A robot servo's output shaft with its last gear. Heights count from the deck.
- Ball bearings: 4 × 8 × 2, top at 0, with a 0.2 shim on it; 6 × 10 × 2.5 at 6.7 to 9.2. End play 0.03.
- Driving pinion, 9.4 away: module 0.4, 11 teeth, 20 degrees, shifted outward by 0.45 module, heights 2.6 to 5.3. Its wheel, radius 6.0, passes at 5.3.
- Coupling: 25-tooth spline, 5.9 over tips, 5.4 at roots, 4.0 long, ending at 13.7; M2 screw reaching 4.9 deep.
- Position sensor: 4.0 bore, 3.5 across its flat, heights −5.05 to −2.95; no backlash.
- End stop: a deck lug, 24 degrees wide, from radius 4.4 outward, up to 2.3, must stop it 158 degrees each way. Another wheel passes under it at 1.0.
- 0.64 N m, and 13 N in any direction.
- 20,000 a year.

Gear, spline, stop and sensor flat must keep their angles to one another for life, so they are one piece. Metal injection moulding forms them together in case-hardening steel; at 20,000 a year that beats cutting each. Only the journals and flat are ground, the thread tapped and the wheel hardened.

The wheel has 36 teeth and a 2.4 mm face. At 0.64 / 0.0072 = 89 N the root sees about 280 MPa. A recess 1.3 mm deep in its top leaves rim and web both about 1.1 mm thick, so they sinter evenly.

Shoulders of 4.8 and 6.4 mm meet the shim and the upper bearing, so thrust is taken both ways. The flat is 0.02 mm tight in the sensor, which removes backlash.

The stop dog hangs 1.15 mm under the wheel, 20 degrees wide and opposite the lug at centre: 180 − 10 − 12 = 158. It overlaps the lug by 0.85 mm and clears the wheel below by 0.45.

The model, in CadQuery:

```python
"""Output gear. z counts from the underside of the case: the deck, from which the brief's heights count, is at z = 12."""

import math
import cadquery as cq

CASE_H = 22.0
LEAD_IN = 0.3
HORN_SCREW = (2.0, 6.0, 4.0, 1.35)
M2_PITCH = 0.4
STAGES = {1: (0.3, 9, 41), 2: (0.3, 11, 39), 3: (0.3, 11, 39), 4: (0.4, 11, 36)}
PRESSURE_ANGLE = 20
SHIFT = 0.45  # pinions out, wheels in
WHEEL_BACKLASH = {1: 0.035, 2: 0.03, 3: 0.03, 4: 0.035}
DECK_TOP = 12.0
GAP = 0.2  # between faces that pass each other
WHEEL_GAP = 0.3  # between wheels; end play and rocking on the pins leave 0.12 of it
SHIM_T = 0.2
OUTPUT_END_PLAY = 0.03
FIRST_Z, FIRST_FACE = DECK_TOP + GAP, 0.8
SECOND_Z, SECOND_FACE = FIRST_Z + FIRST_FACE + WHEEL_GAP, 1.0
OUTPUT_Z, OUTPUT_FACE = SECOND_Z + SECOND_FACE + WHEEL_GAP, 2.4
UPPER_BEARING, LOWER_BEARING = (6.0, 10.0, 2.5), (4.0, 8.0, 2.0)
SEAT_FLOOR = 0.8
UPPER_BEARING_Z = CASE_H - SEAT_FLOOR - UPPER_BEARING[2]
SHAFT_BOTTOM, SHAFT_TOP = 6.7, 25.7
UPPER_SHOULDER_D, LOWER_SHOULDER_D = 6.4, 4.8
UPPER_SHOULDER_Z, LOWER_SHOULDER_Z = UPPER_BEARING_Z - OUTPUT_END_PLAY, DECK_TOP + SHIM_T
OUTPUT_RECESS_D, OUTPUT_RECESS_DEPTH, ROOT_R = 10.8, 1.3, 0.4
JOURNAL_PLAY = 0.005
SPLINE_D, SPLINE_ROOT_D, SPLINE_TEETH = 5.9, 5.4, 25
SPLINE_L = 4.0  # as long as the horn's socket is deep: the horn seats on the shaft's end, clear of the journal
SPLINE_LAND = 0.25  # of the pitch, at tip and root
FLAT_L, FLAT_TIGHT = 2.9, 0.02  # the flat drives the potentiometer without backlash
THREAD_DEPTH = 6.0
STOP_FROM_R, STOP_TO_R, STOP_DOG_L = 4.4, 6.4, 1.15
STOP_DOG_ANGLE = 20
POT_BORE, POT_ACROSS_FLAT = 4.0, 3.5
FLAT_X = POT_ACROSS_FLAT - POT_BORE / 2 + FLAT_TIGHT  # the shaft's flat, from its axis


def level(z):
    return cq.Workplane("XY", origin=(0, 0, z))


def tip_d(module, teeth, shift):
    return module * (teeth + 2 + 2 * shift)


def polar(r, degrees):
    return r * math.cos(math.radians(degrees)), r * math.sin(math.radians(degrees))


def sector_plan(z, from_r, to_r, angle, toward=0):
    """A stop with radial flanks."""
    corners = ((from_r, -1), (to_r, -1), (to_r, 1), (from_r, 1))
    return level(z).polyline([polar(r, toward + side * angle / 2) for r, side in corners]).close()


def toothed(z, module, teeth, shift, backlash):
    """Involute outline at height z with a tooth on +x."""
    angle = math.radians(PRESSURE_ANGLE)
    pitch_r = module * teeth / 2
    base_r, root_r = pitch_r * math.cos(angle), pitch_r + module * (shift - 1.25)
    tip_r = tip_d(module, teeth, shift) / 2
    thickness = module * (math.pi / 2 + 2 * shift * math.tan(angle)) - backlash

    def half_tooth(r):
        roll = math.acos(min(base_r / r, 1))
        return math.degrees(thickness / (2 * pitch_r) + math.tan(angle) - angle - math.tan(roll) + roll)

    foot_r = root_r + 0.25 * module  # below it the gap is rounded
    flank = [(r, half_tooth(r)) for r in (foot_r + (tip_r - foot_r) * k / 5 for k in range(6))]
    plan = level(z).moveTo(*polar(foot_r, -flank[0][1]))
    for tooth in range(teeth):
        turn, step = tooth * 360 / teeth, 360 / teeth
        rising = [polar(r, turn - half) for r, half in flank]
        falling = [polar(r, turn + half) for r, half in reversed(flank)]
        plan = (
            plan.spline(rising[1:], includeCurrent=True)
            .threePointArc(polar(tip_r, turn), falling[0])
            .spline(falling[1:], includeCurrent=True)
            .threePointArc(polar(root_r, turn + step / 2), polar(foot_r, turn + step - flank[0][1]))
        )
    return plan.close()


def wheel_teeth(stage, z=0):
    module, _, teeth = STAGES[stage]
    return toothed(z, module, teeth, -SHIFT, WHEEL_BACKLASH[stage])


def spline_teeth(z):
    """Straight-flanked serration."""
    step, tip_r, root_r = 360 / SPLINE_TEETH, SPLINE_D / 2, SPLINE_ROOT_D / 2
    tooth = ((root_r, (SPLINE_LAND - 1) / 2), (tip_r, -SPLINE_LAND / 2), (tip_r, SPLINE_LAND / 2), (root_r, (1 - SPLINE_LAND) / 2))
    return level(z).polyline([polar(r, (k + part) * step) for k in range(SPLINE_TEETH) for r, part in tooth]).close()


stock = 0.0
threaded = True

upper_d, lower_d = UPPER_BEARING[0] - JOURNAL_PLAY + stock, LOWER_BEARING[0] - JOURNAL_PLAY + stock
wheel_top = OUTPUT_Z + OUTPUT_FACE
recess_z = wheel_top - OUTPUT_RECESS_DEPTH

gear = wheel_teeth(4, OUTPUT_Z).extrude(OUTPUT_FACE)
gear = gear.cut(level(recess_z).circle(OUTPUT_RECESS_D / 2).extrude(OUTPUT_RECESS_DEPTH))
for d, z0, z1 in (
    (lower_d, SHAFT_BOTTOM, LOWER_SHOULDER_Z),
    (LOWER_SHOULDER_D, LOWER_SHOULDER_Z, OUTPUT_Z),
    (UPPER_SHOULDER_D, OUTPUT_Z, UPPER_SHOULDER_Z),
    (upper_d, UPPER_SHOULDER_Z, SHAFT_TOP - SPLINE_L),
):
    gear = gear.union(level(z0).circle(d / 2).extrude(z1 - z0))

flat = cq.Workplane("XY", origin=(FLAT_X + stock / 2, 0, SHAFT_BOTTOM)).box(
    lower_d, lower_d, FLAT_L, centered=(False, True, False)
)
gear = gear.cut(flat)
gear = gear.faces("<Z").edges().chamfer(LEAD_IN + stock / 2)
gear = gear.edges("%CIRCLE").filter(lambda e: abs(e.Center().z - recess_z) < 0.01).fillet(ROOT_R)

gear = gear.union(spline_teeth(SHAFT_TOP - SPLINE_L).extrude(SPLINE_L))
lead_in = (
    cq.Workplane("XZ")
    .polyline(
        [
            (SPLINE_D / 2 - LEAD_IN, SHAFT_TOP),
            (SPLINE_D / 2 + LEAD_IN, SHAFT_TOP - 2 * LEAD_IN),
            (SPLINE_D / 2 + LEAD_IN, SHAFT_TOP),
        ]
    )
    .close()
    .revolve(360, (0, 0, 0), (0, 1, 0))
)
gear = gear.cut(lead_in)
gear = gear.union(sector_plan(OUTPUT_Z, STOP_FROM_R, STOP_TO_R, STOP_DOG_ANGLE, toward=180).extrude(-STOP_DOG_L))

gear = gear.faces(">Z").workplane(origin=(0, 0, SHAFT_TOP)).hole(HORN_SCREW[0] - M2_PITCH)
if threaded:
    gear = gear.faces(">Z").workplane(origin=(0, 0, SHAFT_TOP)).hole(HORN_SCREW[0], THREAD_DEPTH)

result = gear
```
